Ten times a year a desk robot needs its bowler hat, which is at once its face, its lid and the mount of its 35 g lens eye, and which comes off at every change of cells. Measured from the centre of the robot's underside (x back, z up), it fits over a cup 60 mm across outside and 56 inside, with its rim at z = 16, a notch of 16 mm radius about z = 18.8 in front to let the lens in, and a 3.6 mm slot at the back down to z = 10.7, which widens to 5.6 mm over its top 1.5 mm; M2.5 screws come up at radius 24.6, 71° either side of the front, to z = 19.5, and an 8 × 4 × 4 mm contact block faces down at z = 16, radius 24.4, 50° left. The lens's front face is centred at (-50, 0, 31.2) and looks 27° up, its 30 mm barrel ends 31 mm behind that face with a 25.4 mm neck beyond, a battery pack fills x = -8.7 to 4.3, y = ±18 up to z = 34.5, and a hand may press on top with 15 N.

A thin dome, a rolled brim and a slanted bore in one piece would need a costly mould, so at ten a year the hat is sintered in PA12 and painted.

The crown is half an ellipse, 66 mm across and 1.5 mm thick. It tops out at z = 43.5 and passes the battery pack's upper corners by about 1 mm. The brim is a solid roll, 78 mm long and 80 wide, low in front and curling up to z = 25 at the sides.

A ledge inside rests on the cup's rim and takes the hand's push. The bore over the cup is 60.7 mm. A 3 mm key with sloped corners finds the slot from about 4° off.

The lens slides into a 30.5 mm bore, which leaves 0.25 mm for glue, and stops against a lip in a collar round its upper side. Nylon threads would wear with each change of cells, so two 7 mm posts take heat-set inserts.

The part in FreeCAD (millimetres):

```python
"""Hat."""

import math
import FreeCAD as App
import Part
from FreeCAD import Vector

CAP_D = 60
CAP_H = 16
CAP_WALL = 2
PRINT_PLAY = 0.2  # on each side of what lies in a printed seat
KEY_W = 3
KEY_H = 5
KEY_LEAD_W, KEY_LEAD_H = 1, 1.5  # slopes on key and notch, which catch a hat that is turned by 4 degrees
POST_AT, POST_BEARING = 24.6, 71  # two screws from below hold the hat, so that only a tool frees the cells
CROWN_R, CROWN_H, CROWN_Z = 33, 30.5, 13  # half an ellipse that stands on CROWN_Z
CROWN_WALL = 1.5
BAND_R, BAND_Z, BAND_ROUND = 33, 20.2, 0.7
BRIM = {  # (radius, height) round the roll: at front and back, half way round, and at the sides
    "heel": ((32.3, 4), (32.3, 8.3), (32.3, 13.2)),
    "lip": ((34.5, 1.2), (34.5, 5.5), (34.5, 10.9)),
    "belly": ((37.6, 3.7), (38.2, 9.6), (38.6, 14.6)),
    "seam": ((38.8, 7.2), (39.5, 15.1), (40.1, 20.1)),
    "shoulder": ((38.3, 8.1), (38.8, 16.8), (38.9, 23.1)),
    "ridge": ((37.3, 8.6), (37.5, 17.9), (36.9, 25)),
    "slope": ((35.5, 8.2), (35.8, 16.2), (35.2, 22.4)),
    "valley": ((BAND_R, 7.5), (BAND_R, 13), (BAND_R, 17.5)),
}
BRIM_SECTIONS = 36
SEAM_STEP = 0.2  # the line round the brim's widest place
BRIM_ROOT_R, BRIM_LEAD_IN = 29.5, 1.5  # the underside rises toward the cap's seat
HAT_PLAY = 0.35
LEDGE_R, LEDGE_H = 28.8, 1.5  # rests on the cap's rim
POST_D, POST_HOLE_L = 7, 5.5  # for a heat-set insert
COLLAR_WALL, COLLAR_FROM, COLLAR_LIP, COLLAR_Z = 1.8, 20, 1.5, 21  # carries the lens and stops it
LENS_SEAT_PLAY = 0.25  # glue line
LENS_X, LENS_Z, LENS_TILT = -50, 31.2, 27
EDGE = 0.3
BARREL_D, BARREL_END = 30, 31
MOUNT_L = 4
PLUG_AT, PLUG_BEARING = 24.4, 50
PLUG_L = 8
PLUG_W = 4
PLUG_H = 4
PLUG_TAIL_D = 1
SHELF_WALL, SHELF_SLIT = 1.1, 5.4  # the wires pass the slit, so each half goes in ready soldered
INSERT_D = 3.5
UP = Vector(0, 0, 1)
LENS_AT = Vector(LENS_X, 0, LENS_Z)
LENS_AXIS = Vector(math.cos(math.radians(LENS_TILT)), 0, -math.sin(math.radians(LENS_TILT)))  # into the hat
SIDES = {"left": 1, "right": -1}
PLUG = App.Placement(Vector(0, 0, 0), App.Rotation(UP, 180 + PLUG_BEARING)) * App.Placement(Vector(PLUG_AT, 0, 0), App.Rotation())
FLIP = App.Rotation(Vector(1, 0, 0), 180)


def polar(radius, angle, z=0):
    a = math.radians(angle)
    return Vector(radius * math.cos(a), radius * math.sin(a), z)


def line(start, end):
    return Part.LineSegment(start, end).toShape()


def spline(points, parameters):
    curve = Part.BSplineCurve()
    curve.interpolate(Points=points, Parameters=parameters)
    return curve.toShape()


def brim_section(bearing):
    """Band and brim at a bearing; they are alike left and right, and front and back."""
    c = math.cos(math.radians(2 * bearing))
    at = {name: tuple(half + (front - side) / 2 * c + ((front + side) / 2 - half) * c * c for front, half, side in zip(*row)) for name, row in BRIM.items()}
    at["step"] = (at["seam"][0] - SEAM_STEP, at["seam"][1])
    bulge = BAND_ROUND * (1 - math.sqrt(0.5))
    at["band"] = (BAND_R, BAND_Z - BAND_ROUND)
    at["round"] = (BAND_R - bulge, BAND_Z - bulge)
    at["top"] = (BAND_R - BAND_ROUND, BAND_Z)
    at["inner"] = (BRIM_ROOT_R, BAND_Z)
    at["root"] = (BRIM_ROOT_R, at["heel"][1] + BRIM_LEAD_IN)
    p = {name: polar(radius, bearing, z) for name, (radius, z) in at.items()}
    return Part.Wire([
        spline([p[name] for name in ("heel", "lip", "belly", "seam")], [0.0, 1.0, 2.3, 3.6]),
        line(p["seam"], p["step"]),
        spline([p[name] for name in ("step", "shoulder", "ridge", "slope", "valley")], [0.0, 1.0, 2.0, 3.3, 5.0]),
        line(p["valley"], p["band"]),
        Part.Arc(p["band"], p["round"], p["top"]).toShape(),
        line(p["top"], p["inner"]),
        line(p["inner"], p["root"]),
        line(p["root"], p["heel"]),
    ])


def dome(radius, height):
    """The crown, from the ledge's top upward."""
    foot, top = Vector(0, 0, CAP_H + LEDGE_H), Vector(0, 0, CROWN_Z + height)
    ellipse = Part.Ellipse(Vector(radius, 0, CROWN_Z), top, Vector(0, 0, CROWN_Z))
    arc = Part.ArcOfEllipse(ellipse, math.asin((foot.z - CROWN_Z) / height), math.pi / 2)
    wire = Part.Wire([arc.toShape(), line(top, foot), line(foot, arc.StartPoint)])
    return Part.Face(wire).revolve(Vector(0, 0, 0), UP, 360)


def post_places():
    return [polar(POST_AT, 180 + way * POST_BEARING, CAP_H) for way in SIDES.values()]


def shelf(wall_r):
    """Carries one half of the connector and reaches along +x to the wall; z = 0 is its open face."""
    length, width = PLUG_L + 2 * PRINT_PLAY, PLUG_W + 2 * PRINT_PLAY
    back, height = -width / 2 - SHELF_WALL, PLUG_H + SHELF_WALL
    part = Part.makeBox(wall_r - PLUG_AT - back, length + 2 * SHELF_WALL, height, Vector(back, -length / 2 - SHELF_WALL, -height))
    corners = [e for e in part.Edges if abs(e.CenterOfMass.x - back) < 0.01 and abs(e.CenterOfMass.z + height / 2) < 0.01]
    part = part.makeFillet(SHELF_WALL, corners)
    part = part.cut(Part.makeBox(width, length, PLUG_H, Vector(-width / 2, -length / 2, -PLUG_H)))
    rim = [
        e for e in part.Edges
        if abs(e.CenterOfMass.z) < 0.01 and abs(e.CenterOfMass.x) < width / 2 + 0.01 and abs(e.CenterOfMass.y) < length / 2 + 0.01
    ]
    part = part.makeChamfer(EDGE, rim)
    return part.cut(Part.makeBox(2 * PLUG_W, SHELF_SLIT, 2 * PLUG_H, Vector(PLUG_TAIL_D - 2 * PLUG_W, -SHELF_SLIT / 2, -2 * PLUG_H)))


seat_r, ledge_z = CAP_D / 2 + HAT_PLAY, CAP_H + LEDGE_H
outlines = [brim_section(360 * k / BRIM_SECTIONS) for k in range(BRIM_SECTIONS)]

# collar, posts and shelf, which end within the crown's wall
collar = Part.makeCylinder(BARREL_D / 2 + COLLAR_WALL, BARREL_END + COLLAR_LIP - COLLAR_FROM, LENS_AT + LENS_AXIS * COLLAR_FROM, LENS_AXIS)
collar = collar.common(Part.makeBox(2 * CAP_D, 2 * CAP_D, CAP_D, Vector(-CAP_D, -CAP_D, COLLAR_Z)))
posts = [Part.makeCylinder(POST_D / 2, CROWN_H, at) for at in post_places()]
shelf_place = PLUG * App.Placement(Vector(0, 0, CAP_H), FLIP)
inside = collar.multiFuse(posts + [shelf(CROWN_R).transformed(shelf_place.toMatrix())])
room = dome(CROWN_R - CROWN_WALL / 2, CROWN_H - CROWN_WALL / 2).fuse(Part.makeCylinder(seat_r, ledge_z))
inside = inside.common(room)

hat = dome(CROWN_R, CROWN_H)
hat = hat.fuse(Part.makeLoft(outlines + outlines[:1], True, False, False, 8))
ledge = Part.makeCylinder(seat_r + CROWN_WALL, 2 * LEDGE_H, Vector(0, 0, CAP_H))
ledge = ledge.cut(Part.makeCylinder(LEDGE_R, 2 * LEDGE_H, Vector(0, 0, CAP_H)))
hat = hat.fuse(ledge)
hat = hat.cut(dome(CROWN_R - CROWN_WALL, CROWN_H - CROWN_WALL))
hat = hat.cut(Part.makeCylinder(seat_r, CAP_H))

# key
side = [(KEY_W / 2 - KEY_LEAD_W, CAP_H - KEY_H), (KEY_W / 2, CAP_H - KEY_H + KEY_LEAD_H), (KEY_W / 2, CAP_H + LEDGE_H / 2)]
corners = [Vector(CAP_D / 2 - CAP_WALL, y, z) for y, z in side + [(-y, z) for y, z in side[::-1]]]
key = Part.Face(Part.makePolygon(corners + corners[:1])).extrude(Vector(CAP_WALL + CROWN_WALL, 0, 0))
hat = hat.fuse(key)
hat = hat.fuse(inside).removeSplitter()

for at in post_places():
    hat = hat.cut(Part.makeCylinder(INSERT_D / 2, POST_HOLE_L, at))
    hat = hat.cut(Part.makeCone(INSERT_D / 2 + EDGE, INSERT_D / 2, EDGE, at))

# seat of the lens
hat = hat.cut(Part.makeCylinder(BARREL_D / 2 + LENS_SEAT_PLAY, BARREL_END, LENS_AT, LENS_AXIS))
hat = hat.cut(Part.makeCylinder(BARREL_D / 2 - COLLAR_LIP, BARREL_END + MOUNT_L, LENS_AT, LENS_AXIS))

result = hat
Part.show(result)
```
